- Holds the electronics and air valve under a table-top robot. x and y from the robot's swing axis, z from the tray's underside.
- Hangs from four M4 hexagon standoffs, 7 across flats, at (±64.1, ±37). The table's underside is 36.2 mm above the tray's floor.
- Carries a 104 × 44 board on M3 at (±45, 57) and (±45, 91), a valve on M3 at (8, −58) and (8, −42), and a cable clip on M3 at (57, 90). Together about 150 g.
- The operator stands at −x and needs there: a 16 mm stop button with a 30 mm head at y = −58, a 12 mm start button at y = 18, and a USB socket at y = 74, z = 16.
- A firm press on the stop is 50 N.
- Air arrives at the −y end, supply at the +y end.
- Dry room; one a year.

A U of 1.5 mm aluminium does the whole job with two bends: a floor for the parts and a wall for the controls. The ends stay open, so hose and supply lead enter without more holes.

It is 144 mm wide, which puts the bends just outside the four hanging standoffs. From y = −75 to 100 it covers valve and board. The walls are 35 mm high and stop 2.7 mm short of the table. The buttons sit at z = 18, so the 30 mm head stays within the wall.

A 50 N press at 18 mm gives 900 N·mm. Over some 60 mm of wall that is 900 / 22.5 = 40 MPa, well under the sheet's yield of about 190.

Seven 4.2 mm holes take self-clinching standoffs. They are punched, drilled or laser-cut to 4.2 +0.08/0 and need no reaming, as the sheet flows into the standoff's groove when it is pressed in. The USB window is 20 × 14, to let a plug's grip in. The walls' upper corners are rounded by 4 mm.

The model, in build123d:

```python
"""Tray."""

import math
from build123d import *

SHEET = 2  # other parts of the robot; the tray is TRAY_T thick
PLATE = 3  # other parts of the robot
TRAY_T = 1.5
BEND_R = {TRAY_T: 1.5, SHEET: 2, PLATE: 4}  # inside radius
CLEAR = {3: 3.4, 4: 4.5, 5: 5.5, 8: 9}  # clearance holes
CLINCH_D = 4.2
RING_OUTER_R = 74
RING_OUTER_ANGLES = (30, 150, 210, 330)
TRAY_W, TRAY_Y, TRAY_H, TRAY_CORNER = 144, (-75, 100), 35, 4
BOARD_Y = 74
BOARD_HOLES = [(x, y) for x in (-45, 45) for y in (-17, 17)]
USB_WINDOW, USB_Z = (20, 14), 16
VALVE_AT = (0, -50)
VALVE_HOLES = [(8, -8), (8, 8)]
RELIEF_AT = (57, 90)
BUTTON_Z, BUTTON_PLAY = 18, 0.2  # both buttons are in the wall at -x, toward the operator
HALT_Y = -58
HALT_D = 16
START_Y = 18
START_D = 12


def polar(radius, angle):
    return (radius * math.cos(math.radians(angle)), radius * math.sin(math.radians(angle)))


def angle_section(plane, corner, foot_to, height, t):
    """A sheet of thickness t along x = corner .. foot_to, bent up at the corner."""
    way, r = math.copysign(1, foot_to - corner), BEND_R[t]
    centre = corner + way * (r + t)
    with BuildSketch(plane, mode=Mode.PRIVATE) as outline:
        with BuildLine():
            Polyline((centre, 0), (foot_to, 0), (foot_to, t), (centre, t))
            RadiusArc((centre, t), (corner + way * t, r + t), way * r)
            Polyline((corner + way * t, r + t), (corner + way * t, height), (corner, height), (corner, r + t))
            RadiusArc((corner, r + t), (centre, 0), -way * (r + t))
        make_face()
    return outline.sketch


RING_OUTER_HOLES = [polar(RING_OUTER_R, a) for a in RING_OUTER_ANGLES]
BOARD_POSTS = [(x, BOARD_Y + y) for x, y in BOARD_HOLES]
VALVE_POSTS = [(VALVE_AT[0] + x, VALVE_AT[1] + y) for x, y in VALVE_HOLES]
TRAY_POSTS = [*BOARD_POSTS, *VALVE_POSTS, RELIEF_AT]

with BuildPart() as tray:
    extrude(angle_section(Plane.XZ.offset(-TRAY_Y[0]), TRAY_W / 2, 0, TRAY_H, TRAY_T), amount=TRAY_Y[1] - TRAY_Y[0], dir=(0, 1, 0))
    mirror(about=Plane.YZ)
    fillet(tray.edges().filter_by(Axis.X).group_by(Axis.Z)[-1], TRAY_CORNER)
    with BuildSketch(Plane.YZ.offset(-TRAY_W / 2)):
        for y, d in ((HALT_Y, HALT_D), (START_Y, START_D)):
            with Locations((y, BUTTON_Z)):
                Circle((d + BUTTON_PLAY) / 2)
        with Locations((BOARD_Y, USB_Z)):
            RectangleRounded(*USB_WINDOW, 3)
    extrude(amount=TRAY_T, mode=Mode.SUBTRACT)
    for d, places in ((CLEAR[4], RING_OUTER_HOLES), (CLINCH_D, TRAY_POSTS)):
        with Locations(*places):
            Hole(d / 2)

result = tray.part
```
